This part holds one drive gearmotor of a tracked carrier at the tail of its side beam. Use the output axis as datum.

- Gearmotor: 50 mm pilot, 4 mm long, and four M8 threads on a 70 mm square. Its flange is 90 mm square.
- Beam: a 5 mm steel web, 45 mm high, with its top edge 6.5 mm above the axis. It ends 67 mm ahead of the axis, and your part lies against its inner face.
- Cross sheet: 3 mm steel, meeting your inner face from 82 mm ahead to 63 mm behind, its top 61.5 mm above the axis. Its rear edge is folded down, 30 mm deep overall, and meets your inner face too.
- Track: it runs round the sprocket, and its inner edge reaches over your part. Behind the axis, the track's inside passes 96 mm from it.

Stay within 65 mm below the axis, for ground clearance. The sprocket runs 72 mm outboard of the gearmotor's flange face. It puts on 1,000 N upward, or 600 N upward with 300 N sideways at the tread, 125 mm below the axis. To either it adds 531 N fore and aft, and 55 N m of torque. Wet and muddy. We build 800 a year.

A flat plate does this, so it is laser-cut from 5 mm S235 and welded, with no bends. The sideways case tilts it most, with 600 x 72 + 300 x 125 = 81 N m. If all of that passes up into the cross sheet, the 156 mm wide section above the flange sees 81,000 / (156 x 5² / 6) = 125 MPa.

It laps the beam by 50 mm. Its front edge ends 5 mm inside the web's top and bottom, and further back the plate stands out past them, which leaves ledges for the welds. It also stands 5 mm above the cross sheet and runs 5 to 6 mm past its ends, for the same reason.

The pilot hole is 50.5 mm and locates the motor. The four 9 mm holes only clear the screws. The lowest edge is 53.5 mm below the axis. The rear corners are rounded and reach at most 91 mm from the axis, 5 mm inside the track.

The part in CadQuery (millimetres):

```python
"""Motor plate. About the sprocket's axis: x to the rear, y up."""

from math import pi
import cadquery as cq

PLATE = 5
TRACK_PITCH = 65
BELT, BELT_INNER = 8, 5  # thickness, and its share inside the pitch line
BELT_OUTER = BELT - BELT_INNER
LUG_HEIGHT = 19
TEETH, SPROCKET_Y = 10, 247
PITCH_RADIUS = TEETH * TRACK_PITCH / (2 * pi)
SPROCKET_Z = LUG_HEIGHT + BELT_OUTER + PITCH_RADIUS
BEAM_TOP = 132
BEAM_HEIGHT = 45
MOTOR_PLATE_FRONT, MOTOR_PLATE_REAR, MOTOR_PLATE_BOTTOM, MOTOR_PLATE_TOP = 130, 315, 72, 192
BRIDGE_FRONT = 165
MOTOR_PILOT = 50
MOTOR_BOLTS = 70

front, rear, nose = MOTOR_PLATE_FRONT - SPROCKET_Y, MOTOR_PLATE_REAR - SPROCKET_Y, BRIDGE_FRONT - SPROCKET_Y - 6
bottom, top = MOTOR_PLATE_BOTTOM - SPROCKET_Z, MOTOR_PLATE_TOP - SPROCKET_Z
beam_top = BEAM_TOP - SPROCKET_Z

plate = (
    cq.Workplane("XY")
    .polyline([
        (front, beam_top - BEAM_HEIGHT + 5),
        (nose, bottom),
        (rear, bottom),
        (rear, top),
        (nose, top),
        (front, beam_top - 5),
    ])
    .close()
    .extrude(PLATE)
    .edges("|Z")
    .fillet(10)
    .faces(">Z")
    .workplane(origin=(0, 0, 0))
    .hole(MOTOR_PILOT + 0.5)
    .faces(">Z")
    .workplane(origin=(0, 0, 0))
    .rarray(MOTOR_BOLTS, MOTOR_BOLTS, 2, 2)
    .hole(9)
)

result = plate
```
